Children join wires in this kit by hand, with no tools, and take them apart again. Each joint is one of these terminals.

- It stands in a round plastic socket, 7.0 mm across and 4.5 deep, with a small lead-in at the mouth, and must stay there when a wire is pulled.
- It takes two stripped 26 AWG ends at once, at different heights, and connects them to each other. The upper one lies 5.5 mm above the socket.
- Current is 25 mA at 1.2 V, 0.3 A at most.
- Salt water may splash on it.
- No sharp ends, as toy rules apply.
- Three in each kit, so 90,000 a year. It should be a single piece.

A close-wound coil spring is a clamp with many jaws. Bend it aside, the coils open on one side, a bare end goes in, and it pinches when let go. Two wires sit between different coils and the spring itself joins them.

I wind 0.6 mm wire into 24 coils, 15.5 mm high. The lowest seven are 7.2 across and fill the socket's 4.5, the last of them climbing 0.4 out of its mouth. They are 0.2 larger than the bore: twisted in, the coil winds down, then opens against the wall and grips, so nothing else fastens it. That leaves 11 mm standing free, with room for a wire at 5.5 and another below it. Above the socket the coils taper to 4.6 at the tip.

The wire is 301 stainless, since plain spring steel would rust after the first splash. Its higher resistance doesn't matter at 25 mA. A wire former coils it in one pass, and tumbling blunts the cut ends.

The model, in CadQuery:

```python
"""Spring terminal. Bent aside, its coils open and pinch a bare wire. Twisted into its socket, it winds down by 0.2 and grips. z = 0 is the socket's floor, 4.5 below its mouth."""

import math
import cadquery as cq

SPRING_WIRE, SPRING_D, SPRING_TIP_D, SPRING_COILS, SPRING_SEAT_COILS = 0.6, 7.2, 4.6, 24, 7
SPRING_PITCH = SPRING_WIRE + 0.02


def polar(radius, degrees):
    return radius * math.cos(math.radians(degrees)), radius * math.sin(math.radians(degrees))


def coil_radius(coil):
    """Of the wire's middle: even in the socket, tapering above it."""
    taper = max(coil - SPRING_SEAT_COILS, 0) / (SPRING_COILS - SPRING_SEAT_COILS)
    return (SPRING_D + (SPRING_TIP_D - SPRING_D) * taper - SPRING_WIRE) / 2


# wound with initial tension, coil on coil; drawn with a hair between them
def on_wire(coil):
    return (*polar(coil_radius(coil), 360 * coil), SPRING_WIRE / 2 + coil * SPRING_PITCH)


wire = cq.Workplane("XY").spline([on_wire(hour / 12) for hour in range(12 * SPRING_COILS + 1)])
spring = (
    cq.Workplane(cq.Plane(origin=on_wire(0), normal=wire.val().tangentAt(0)))
    .circle(SPRING_WIRE / 2)
    .sweep(wire, isFrenet=True)
)

result = spring
```
